We need 200,000 a year of a double gear that turns at up to 770 rpm on a fixed 1.5 mm pin, in grease, in a small servo. Measure heights from the gear room's floor. The pin rises from a 3.6 mm post that ends at 5.8 mm; round the post stands a hood 6.1 mm across up to 3.2 mm, on a foot 8.4 mm across up to 1.3 mm. The driver is a PA6-GF30 pinion (10 teeth, module 0.35, shift +0.25) at 1.3 to 3.3 mm, 9.1 mm away, giving 12 N; its own wheel lies below 1.3 mm. The driven gear shares the driver's axis: PA6-GF30, 31 teeth, module 0.45, shift -0.02, at 8.9 to 11.8 mm, taking 41 N. Its lower pinion, 6.9 mm across, starts at 3.3 mm. Both meshes use 22.5 degrees, and a fixed thrust face lies at 12.15 mm.

The input mesh lies below the top of the post and the output mesh well above it, so the gear is shaped like a hat. Both mates are PA6-GF30; this one is moulded in PBT-GF30.

- The brim is a 42-tooth wheel, 1.2 mm thick. It fits between the driver's wheel and the lower pinion of the driven gear, 0.4 mm from each.
- The hat's wall is 1.1 mm thick. Its bore tapers from 6.7 to 6.3 mm and clears the hood.
- A hub hangs inside and rests on the post, with 0.1 mm of float at each end.
- On the crown stands a 9-tooth pinion, 3.55 mm long, which covers the 2.9 mm driven face. Its +0.25 shift strengthens the roots.
- The 1.53 mm bore runs 6.15 mm through hub and pinion, so the overhung brim stays level.

CAD program (build123d, mm):

```python
"""Gear 2. Its z = 0 is the brim's underside, 1.7 mm above the gear room's floor.

Constants that end in _Z are heights above the servo's underside; the floor is DECK_Z.
"""

import math
from build123d import *

EDGE_R = 0.2
LEAD_IN, PIN_LEAD_IN = 0.3, 0.15
EASE = 0.1  # taper of short cored walls, and room beside what doesn't locate
INSIDE_R = 0.4  # inside corners of the mouldings
STOUT = (22.5, 0.95, 1.15)
WHEEL_2 = (0.35, 42, -0.25, STOUT)
PINION_2 = (0.45, 9, 0.25, STOUT)
BACKLASH = 0.025  # of each mesh; half of it comes off this gear's teeth
FACE_1, FACE_2, FACE_3, FACE_OUT = 1, 1.2, 2.9, 5.2
END_FLOAT = 0.1
GEAR_GAP = 0.4  # between wheels, of which float and rocking take 0.35 at most
RUN_GAP = 0.25  # between a wheel and the case
DECK_Z = 22.2
PAD_H = 0.2
GEAR_1_Z = DECK_Z + PAD_H + END_FLOAT
GEAR_2_Z = GEAR_1_Z + FACE_1 + GEAR_GAP
GEAR_3_Z = OUTPUT_Z = GEAR_2_Z + FACE_2 + GEAR_GAP
WHEEL_3_Z = OUTPUT_Z + FACE_OUT + GEAR_GAP
TRAIN_TOP_Z = WHEEL_3_Z + FACE_3 + RUN_GAP
PIN_D = 1.5
PIN_PLAY = 0.03
PIN_BOSS_D = 3.6
POST_Z = 28
HAT_BORE, HAT_T, HAT_WEB = 6.7, 1.1, 1.2


def level(z):
    return Plane.XY.offset(z)


def polar(r, angle):
    return r * math.cos(angle), r * math.sin(angle)


def tip_r(toothing):
    module, teeth, shift, (_, addendum, _) = toothing
    return module * (teeth / 2 + addendum + shift)


def root_r(toothing):
    module, teeth, shift, (_, _, dedendum) = toothing
    return module * (teeth / 2 - dedendum + shift)


def half_section(points, x=0, y=0):
    """Points (radius, z), or (radius, z, fillet), to be revolved about the upright at x, y."""
    with BuildSketch(Plane((x, y, 0), x_dir=(1, 0, 0), z_dir=(0, -1, 0))) as section:
        Polygon(*[point[:2] for point in points], align=None)
        for r, z, radius in (point for point in points if len(point) == 3):
            fillet(section.vertices().sort_by_distance((r, z))[0], radius)
    return section.sketch


def pin_bore(z0, z1):
    """Half section of a gear's bore, chamfered at both ends."""
    r = (PIN_D + PIN_PLAY) / 2
    return half_section([(0, z0), (r + PIN_LEAD_IN, z0), (r, z0 + PIN_LEAD_IN), (r, z1 - PIN_LEAD_IN), (r + PIN_LEAD_IN, z1), (0, z1)])


def gear_outline(toothing, z, turn=0, thinning=BACKLASH / 2):
    """Involute teeth with rounded roots; one tooth points along +x, unless they are turned by a share of their pitch."""
    module, teeth, shift, (pressure_angle, _, _) = toothing
    alpha, pitch = math.radians(pressure_angle), 2 * math.pi / teeth
    base, root, tip = module * teeth / 2 * math.cos(alpha), root_r(toothing), tip_r(toothing)
    at_base = (math.pi / 2 + 2 * shift * math.tan(alpha) - thinning / module) / teeth + math.tan(alpha) - alpha
    foot = max(base, root + 0.25 * module)
    rolls = [math.sqrt((r / base) ** 2 - 1) for r in (foot, tip)]
    rolls = [rolls[0] + (rolls[1] - rolls[0]) * math.sqrt(k / 4) for k in range(5)]
    flank = [(base * math.hypot(1, t), at_base - t + math.atan(t)) for t in rolls]
    with BuildSketch(level(z)) as outline:
        with BuildLine():
            for middle in ((k + turn) * pitch for k in range(teeth)):
                rising = [polar(r, middle - half) for r, half in flank]
                falling = [polar(r, middle + half) for r, half in reversed(flank)]
                Spline(*rising)
                ThreePointArc(rising[-1], polar(tip, middle), falling[0])
                Spline(*falling)
                ThreePointArc(falling[-1], polar(root, middle + pitch / 2), polar(foot, middle + pitch - flank[0][1]))
        make_face()
    return outline.sketch


crown, seat, top = WHEEL_3_Z - GEAR_GAP - GEAR_2_Z, POST_Z + END_FLOAT - GEAR_2_Z, TRAIN_TOP_Z - GEAR_2_Z
inside, outside, hub, roof = HAT_BORE / 2, HAT_BORE / 2 + HAT_T, PIN_BOSS_D / 2, crown - HAT_WEB
with BuildPart() as gear:
    extrude(gear_outline(WHEEL_2, 0, turn=0.5), FACE_2)
    revolve(half_section([(0, FACE_2), (outside, FACE_2), (outside - 2 * EASE, crown, HAT_T), (0, crown)]), Axis.Z)
    revolve(half_section([(0, 0), (inside + LEAD_IN, 0), (inside, LEAD_IN), (inside - 2 * EASE, roof, INSIDE_R), (hub + EASE, roof, EDGE_R), (hub, seat), (0, seat)]), Axis.Z, mode=Mode.SUBTRACT)
    extrude(gear_outline(PINION_2, crown), top - crown)
    revolve(pin_bore(seat, top), Axis.Z, mode=Mode.SUBTRACT)

result = gear.part
```
